Job: the main lever of a straight-line lift in a transport robot. Two work side by side at each of four corners, so we need 3,200 a year.

Three pins of 12 mm lie on one straight line, at 0, 60 and 120 mm. The first slides level, 14 mm above a base plate. The last rises straight up and carries the load. The middle one is tied to a short link; it is to turn with your lever, and measures 12.04 mm where it sits there, while the other two turn in it, in dry flanged bearings of 14 mm outside diameter.

The lever moves from 28° to 62° above level. It has 7.8 mm between its neighbours, including a 1 mm bearing flange and play. A fixed plate lies 122 mm above the first pin's path.

Each lever lifts 0.95 kN from 39.5° upward, and takes 1.9 kN in bumps at 62°.

Bending at the middle pin governs. While lifting at 39.5° the moment is 0.95 kN × 46 mm = 44 Nm; in a bump at 62° it is 1.9 kN × 28 mm = 53 Nm.

A flat bar 22 mm wide and 6 mm thick has 405 mm³ left beside the 12 mm hole, so bending gives 131 MPa, and the thrust along the lever adds 28 MPa. S355 carries that twice over. Six millimetres is also what fits in the gap with flange and play.

The width is bounded too. With round ends of 11 mm radius, the lever clears the base plate by 3 mm, and the plate above by nearly 5 mm at the top of its travel. Beside the 14 mm bearing holes it leaves 4 mm of steel.

I laser cut the outline, ream the three holes to size, tumble the edges and zinc plate it with the holes masked. The middle hole is 12 mm, so its pin, 0.04 mm thicker there, presses in.

The part in FreeCAD (millimetres):

```python
"""Long link."""

import FreeCAD as App
import Part
from FreeCAD import Vector

LINK_L = 120
LINK_W = 22
LINK_T = 6
PIN_D = 12
BUSH_D = 14


def circles(points, d):
    """Holes in the sketch in hand."""
    return [Part.Wire([Part.makeCircle(d / 2, Vector(x, y, 0))]) for x, y in points]


LONG_LINK_HOLES = [(0, BUSH_D), (LINK_L / 2, PIN_D), (LINK_L, BUSH_D)]
length = LINK_L
holes = LONG_LINK_HOLES

r = LINK_W / 2
slot = Part.Wire([
    Part.LineSegment(Vector(0, -r, 0), Vector(length, -r, 0)).toShape(),
    Part.Arc(Vector(length, -r, 0), Vector(length + r, 0, 0), Vector(length, r, 0)).toShape(),
    Part.LineSegment(Vector(length, r, 0), Vector(0, r, 0)).toShape(),
    Part.Arc(Vector(0, r, 0), Vector(-r, 0, 0), Vector(0, -r, 0)).toShape(),
])

wires = [slot]
for x, d in holes:
    wires += circles([(x, 0)], d)
link = Part.makeFace(wires, "Part::FaceMakerBullseye").extrude(Vector(0, 0, LINK_T))

result = link
Part.show(result)
```
